The underside of a mini centrifuge closes the housing and stores a spare rotor. Datum: rotor axis and bench, front −y; mm.

- Fits inside the housing's lower edge at z 2: an oval 148 × 184.5, wall 2.
- Fixes to bosses at (±51.5, −28), (±42, 45), ends at z 41.
- Spare rotor: 74 × 55 × 21, centred at y −48, inverted, below z 24. Its bore has an 8.2 throat; a 35° step at z 9.3 opens downward to 10.6. Held when the machine is lifted, drawn out by hand at about 8 N.
- Motor: rear boss 10 across, end at z 9.8, sway limited to 1.15. Its heat must escape.
- Lid lifter at (−8, −90.5): stem 3.7 tapering to 3.3, down to z 8; spring 5 across seated at z 20.5; pad stopped at z 26.
- Four stick-on feet, 10 × 3.
- 20,000 a year.

All these stations face up or down, so the base is one straight-pull ABS moulding: a 2 mm plate with a low rib inside its edge for stiffness.

The spare rotor lies in a pocket of 82 × 58 mm. The pocket's corner radius is 6 mm, which clears the rotor's square corners by 1 mm; at 9 mm they would overlap it by 0.03 mm, and could wedge. Two fingers, about 18.5 mm long and 2 mm thick, hang from its roof into the rotor's bore. Their barbs are flat and 3.4 mm wide, so in the round throat it is their corners that catch, and each finger must bend 0.8 mm to let the rotor pass. The barbs rest on the 35° step, so a pull bends them inward and no button is needed. Windows in the roof let the mould form the backs of the barbs.

Deep wells bring the screw heads up to the bosses, so 9.5 mm screws suffice. A cup of 12.3 mm round the motor's boss gives the 1.15 mm of sway. Seven slots behind the motor let air through.

The lifter's stem slides in a tapered post whose top seats the spring, and a rib beside it stops the pad. The feet sit in shallow recesses that keep them from being pushed off sideways.

The part in CadQuery (millimetres):

```python
"""Base."""

from itertools import accumulate
from math import radians, tan
import cadquery as cq

WALL, BOTTOM, DECK = 2, 2, 54
FOOT_LINE = [(44, 79), (60.5, 68), (70, 50), (74, 30), (74, 0), (70, -35), (60.5, -68), (41, -94), (0, -105.5)]
DAIS_H = 3
MOTOR_HOLE = 30
CASE_SCREWS = [(s * x, y) for x, y in ((51.5, -28), (42, 45)) for s in (1, -1)]
CASE_BOSS_Z = 41
BIG_CLEAR = 3.4
PLAY = 0.3
PAD_X = -8
PAD_Z = 30
PAD_TOP = 39
PAD_TRAVEL = 4
STEM_Y = -90.5
STEM_D = 3.7
SPRING_L = 16.5
LIFTER_SPRING = (5, 0.5, 14, 22)
GUIDE_TOP = PAD_TOP - WALL - SPRING_L
MOTOR_D = 27.7
MOTOR_L = 47
MOTOR_BOSS = 10
GROMMET_H = 6.5
SHEET = 1
SWAY = (MOTOR_HOLE - MOTOR_D) / 2
GROMMET_Z = DECK + DAIS_H
MOTOR_Z = GROMMET_Z + (GROMMET_H - SHEET) / 2
CONE_H = 7.5
RING_CORD = 2
GROOVE_W = 2.6
RING_Z = CONE_H + GROOVE_W - RING_CORD / 2
STEP_Z = RING_Z - 0.55
STEP_ANGLE = 35
DOG_H = 6
POCKET_Y, POCKET_SIZE, POCKET_R, POCKET_TOP, WELL_D = -48, (82, 58), 6, 24, 8.4  # a corner radius of 9 would catch the spare rotor's square corners
FEET, FOOT_D, FOOT_H = [(s * x, y) for x, y in ((26, -87), (40, 64.5)) for s in (1, -1)], 10, 3
STOW_Z = POCKET_TOP - 0.2 - DOG_H
FINGER_X, FINGER_T, FINGER_W, FINGER_LEAN, BARB = 3.7, 1.9, 3.4, 3, 0.85
BARB_Z = STOW_Z - STEP_Z
FINGER_END, FINGER_ROOT = BARB_Z - 3.8, FINGER_X - 0.8


def slope(angle):
    return tan(radians(angle))


def post(spots, d, z0, z1, draft=0.75):
    """Round posts or cored holes, d across at z0, that narrow toward z1."""
    high = abs(z1 - z0)
    start, up = cq.Vector(0, 0, z0), cq.Vector(0, 0, 1 if z1 > z0 else -1)
    if draft:
        solid = cq.Solid.makeCone(d / 2, d / 2 - high * slope(draft), high, start, up)
    else:
        solid = cq.Solid.makeCylinder(d / 2, high, start, up)
    return cq.Workplane("XY").pushPoints(spots).eachpoint(lambda loc: solid.moved(loc))


def block(x, y, size, z0, z1, draft=1, corner=0):
    """A rib or pocket of this size at z0, that narrows toward z1; with a negative draft it widens."""
    high = abs(z1 - z0)
    if draft < 0:
        return block(x, y, [v - 2 * high * slope(draft) for v in size], z1, z0, -draft, corner)
    profile = cq.Sketch().rect(*size)
    if corner:
        profile = profile.vertices().fillet(corner)
    rib = cq.Workplane("XY").placeSketch(profile).extrude(high, taper=draft)
    if z1 < z0:
        rib = rib.rotate((0, 0, 0), (1, 0, 0), 180)
    return rib.translate((x, y, z0))


def outline(half, inset, z):
    """A closed outline at height z, moved in by inset."""
    points = [cq.Vector(x, y, 0) for x, y in half + [(-x, y) for x, y in half[-2::-1]]]
    steps = [0.0, *accumulate((b - a).Length for a, b in zip(points, points[1:]))]
    ends = [cq.Vector(1, 0, 0)] * 2
    curve = cq.Edge.makeSpline(points, tangents=ends, parameters=steps, scale=False)
    inward = [curve.tangentAt(t, mode="parameter").cross(cq.Vector(0, 0, 1)) for t in steps]
    points = [p + n * inset + cq.Vector(0, 0, z) for p, n in zip(points, inward)]
    return cq.Wire.assembleEdges([
        cq.Edge.makeSpline(points, tangents=ends, parameters=steps, scale=False),
        cq.Edge.makeLine(points[-1], points[0]),
    ])


def loft(*wires):
    return cq.Workplane(obj=cq.Solid.makeLoft(list(wires)))


def base_hollows(grow):
    """The strip rotor's pocket and the four screw wells, with walls of this thickness."""
    pocket = block(0, POCKET_Y, [v + 2 * grow for v in POCKET_SIZE], BOTTOM, POCKET_TOP + grow, 1.5, POCKET_R + grow)
    return pocket.union(post(CASE_SCREWS, WELL_D + 1.8 * grow, BOTTOM, CASE_BOSS_Z - WALL + grow, 1))


BARB_CREST = BARB_Z - BARB / slope(STEP_ANGLE)


def finger_windows():
    """The room behind each finger's barb, which widens up through the pocket's roof."""
    return [block(s * (FINGER_X + 0.7), POCKET_Y, (1.4, FINGER_W + 0.1), BARB_CREST, POCKET_TOP + WALL, -FINGER_LEAN) for s in (1, -1)]


inside = BOTTOM + WALL
base = (
    loft(outline(FOOT_LINE, WALL + PLAY, BOTTOM), outline(FOOT_LINE, WALL + PLAY + 0.6, inside))
    .union(loft(outline(FOOT_LINE, 4.6, inside), outline(FOOT_LINE, 4.7, inside + 4)))
    .cut(loft(outline(FOOT_LINE, 6.1, inside), outline(FOOT_LINE, 6, inside + 4)))
    .union(post(FEET, FOOT_D + 4, inside, FOOT_H + WALL, 30))
    .union(base_hollows(WALL))
    .cut(base_hollows(0))
    .cut(post(CASE_SCREWS, BIG_CLEAR, CASE_BOSS_Z, CASE_BOSS_Z - WALL, 0))
    .cut(post(FEET, FOOT_D + 0.6, BOTTOM, FOOT_H, 5))
)

# The lid lifter's guide and spring seat, and the rib that ends its travel
front, back = STEM_Y + LIFTER_SPRING[0] / 2 + 0.2, POCKET_Y - POCKET_SIZE[1] / 2 - 0.8
base = (
    base.union(block(PAD_X, (front + back) / 2, (1.6, back - front), inside, PAD_Z - PAD_TRAVEL, 0.6))
    .union(post([(PAD_X, STEM_Y)], STEM_D + 3.3, inside, GUIDE_TOP, 0.6))
    .cut(post([(PAD_X, STEM_Y)], STEM_D + 0.1, GUIDE_TOP, inside, 0.5))
)

# This cup round the motor's rear boss and the deck's opening stop an unbalanced drive before the tubes can touch anything
cup_top = MOTOR_Z - MOTOR_L - 1
base = (
    base.union(post([(0, 0)], MOTOR_BOSS + 2 * SWAY + 3.2, inside, cup_top))
    .cut(post([(0, 0)], MOTOR_BOSS + 2 * SWAY, cup_top, inside))
)

# Vents behind the motor
vents = cq.Workplane("XY", origin=(0, 26, BOTTOM)).rarray(6, 1, 7, 1).slot2D(30, 2.5, 90).extrude(WALL)
base = base.cut(vents)

# Two fingers snap over the step in the strip rotor's bore
for window in finger_windows():
    base = base.cut(window)
fingers = (
    cq.Workplane("XZ", origin=(0, POCKET_Y, 0))
    .polyline([
        (FINGER_ROOT - 0.05, POCKET_TOP),
        (FINGER_ROOT - FINGER_T - 0.2, POCKET_TOP),
        (FINGER_X - FINGER_T, FINGER_END),
        (FINGER_X - 0.4, FINGER_END),
        (FINGER_X + BARB, BARB_CREST),
        (FINGER_X, BARB_Z),
    ])
    .close()
    .extrude(FINGER_W, both=True)
    .mirror("YZ", union=True)
    .intersect(block(0, POCKET_Y, (20, FINGER_W + 0.3), POCKET_TOP, FINGER_END, 0.6))
)

result = base.union(fingers)
```
